The hot side of a furnace door is faced with brickwork, laid while the door lies flat. This is the longest plain brick in it.

- It fills 228 between the bricks at its ends, in courses of 114 pitch, mortar joints included.
- Its back is bedded on flat fibre board; up to 54 of depth is free in front of that, once the steel air box behind the door has grown with the heat.
- The face sees 850 °C and then room air each time the door is opened.
- The door hangs on hinges, so weight counts.
- The face is exposed to knocks from the charge.
- Standard bricks of 9 x 4½ x 2 inches are in stock.
- 240 a year.

Light firebrick suits a hinged door: it insulates, stands the heat and weighs far less than a dense brick. The stock size, about 229 x 114 x 51, nearly matches the space, so a few saw cuts finish it and nothing has to be moulded.

It is sawn to 227 x 113 x 50. Being 1 under the pitch both ways leaves a thin mortar joint all round, and the course still comes out at 228 and 114. The 50 depth keeps nearly the full stock thickness and stays within the 54 allowed.

The four edges of the hot face are broken by 1. A sharp arris on such soft brick crumbles when the charge brushes it. The back edges stay square, as they are buried in mortar.

The model, in FreeCAD:

```python
"""Door brick."""

import FreeCAD as App
import Part
from FreeCAD import Vector

ARRIS = 1  # rubbed edges of the facing bricks
MORTAR = 1  # each brick is sawn so much under its pitch; the mortar in the joints is left out
BRICK_L, BRICK_H, BRICK_T = 228, 114, 50


def facing(length, width, t):
    """A brick or block whose upper face shows, with rubbed edges."""
    block = Part.makeBox(length, width, t, Vector(-length / 2, -width / 2, 0))
    top = [e for e in block.Edges if abs(e.CenterOfMass.z - t) < 1e-6]
    return block.makeChamfer(ARRIS, top)


def laid(length):
    """A brick that takes up this length of a course."""
    return facing(length - MORTAR, BRICK_H - MORTAR, BRICK_T)


result = laid(BRICK_L)
Part.show(result)
```
